- Carries one hub-motor wheel of a mobile robot and slides up and down with it, 20 mm up and 14 mm down.
- Datum: the axle's centreline where it crosses the plane of the guide rods.
- Guides: two vertical 12 mm rods, 48 mm ahead and behind, each with a ball bush of 21 × 57 mm.
- Axle: 17 mm, with a flat 6.5 mm below its centre and a shoulder 15 mm outboard. The tyre's middle is 51 mm outboard.
- A plate of 52 × 25 mm is drawn up against the flat by two M6 screws, 38 mm apart, and takes the motor's torque: 18 N m peak.
- A rubber stop above has its face 51.5 mm over the datum at rest. Springs of 17 mm outer diameter press down round both rods.
- Tyre load up to 115 N. Indoors, some dust and spray.
- 4,000 a year.

Tyre load times overhang is 115 N × 51 mm = 5.9 N m, and the motor's peak torque adds 18 N m at right angles to it: √(5.9² + 18²) = 19 N m, or 9.5 N m a bush. The bushes take this along their length, so what matters is that their bores are parallel. I mill the part from 6061 bar, 30 × 126 × 60 mm, and bore both in one set-up. Each 21 mm bore is 57 mm deep from below and ends at a 3 mm land with a 13 mm hole: the rod passes, the bush stops, and the spring sits on top. M5 screws beside the bores keep the bushes in with their washers.

The axle lies in a single reamed 17 mm bore, which alone locates it; a split clamp would let its centre wander. A notch from below, 53 mm long, breaks into the bore by 2.5 mm, so the plate reaches the flat. The M6 screws pass down to it from the block's top. The walls round the bush bores are 4.5 mm, but 3 mm beside the M5 threads. The top face is 31.5 mm above the axle, where it meets the stop after 20 mm of travel.

The part in OpenSCAD (millimetres):

```openscad
// Wheel carriage. Its underside is z = 0, and the wheel lies at +x. One reamed bore alone locates the axle; a notch opens it from below for the clamp plate.

$fn = 96;
eps = 0.01;

SIDES = [1, -1];
WHEEL_D = 165;
AXLE_Z = WHEEL_D / 2;
AXLE_D = 17;
AXLE_FLAT = 6.5;
ROD_Y = 48;
CARRIAGE_W = 30;
CARRIAGE_L = 126;
CARRIAGE_H = 60;
CARRIAGE_Z = 54;
LEAD_IN = 0.5;
BALL_BUSH_D = 21;  // LM12LUU, in H7 bores
BALL_BUSH_L = 57;
ROD_ROOM = 13;
KEEPER_Y = 32;
KEEPER_TAP = 11;
CLAMP_L = 52;
CLAMP_PITCH = 38;
CLAMP_GAP = 0.5;

CLAMP_Z = AXLE_Z - AXLE_FLAT;
NOTCH_L = CLAMP_L + 1;
NOTCH_H = CLAMP_Z + CLAMP_GAP - CARRIAGE_Z;

// A bore up from z = 0, with a chamfered mouth.
module bore(d, depth) {
    rotate_extrude()
        polygon([
            [0, -eps],
            [d / 2 + LEAD_IN + eps, -eps],
            [d / 2, LEAD_IN],
            [d / 2, depth],
            [0, depth]
        ]);
}

// Blind, up from z = 0: drilled four pitches deeper than the thread, with a 140 degree point.
module tapped_hole(d, pitch, depth) {
    core = (d - pitch) / 2;
    floor_z = depth + 4 * pitch;
    rotate_extrude()
        polygon([
            [0, -eps],
            [d / 2, -eps],
            [d / 2, depth],
            [core, depth],
            [core, floor_z],
            [0, floor_z + core * tan(20)]
        ]);
}

module through_hole(d) {
    translate([0, 0, -eps])
        cylinder(d = d, h = CARRIAGE_H + 2 * eps);
}

module carriage() {
    difference() {
        translate([-CARRIAGE_W / 2, -CARRIAGE_L / 2, 0])
            cube([CARRIAGE_W, CARRIAGE_L, CARRIAGE_H]);

        translate([CARRIAGE_W / 2, 0, AXLE_Z - CARRIAGE_Z])
            rotate([0, -90, 0])
                bore(AXLE_D, CARRIAGE_W + eps);

        translate([-CARRIAGE_W / 2 - eps, -NOTCH_L / 2, -eps])
            cube([CARRIAGE_W + 2 * eps, NOTCH_L, NOTCH_H + eps]);

        for (side = SIDES) {
            translate([0, side * ROD_Y, 0]) {
                bore(BALL_BUSH_D, BALL_BUSH_L);
                through_hole(ROD_ROOM);
            }
            translate([0, side * CLAMP_PITCH / 2, 0])
                through_hole(6.6);
            // the washers of these screws keep the ball bushes in
            translate([0, side * KEEPER_Y, 0])
                tapped_hole(5, 0.8, KEEPER_TAP);
        }
    }
}

carriage();
```
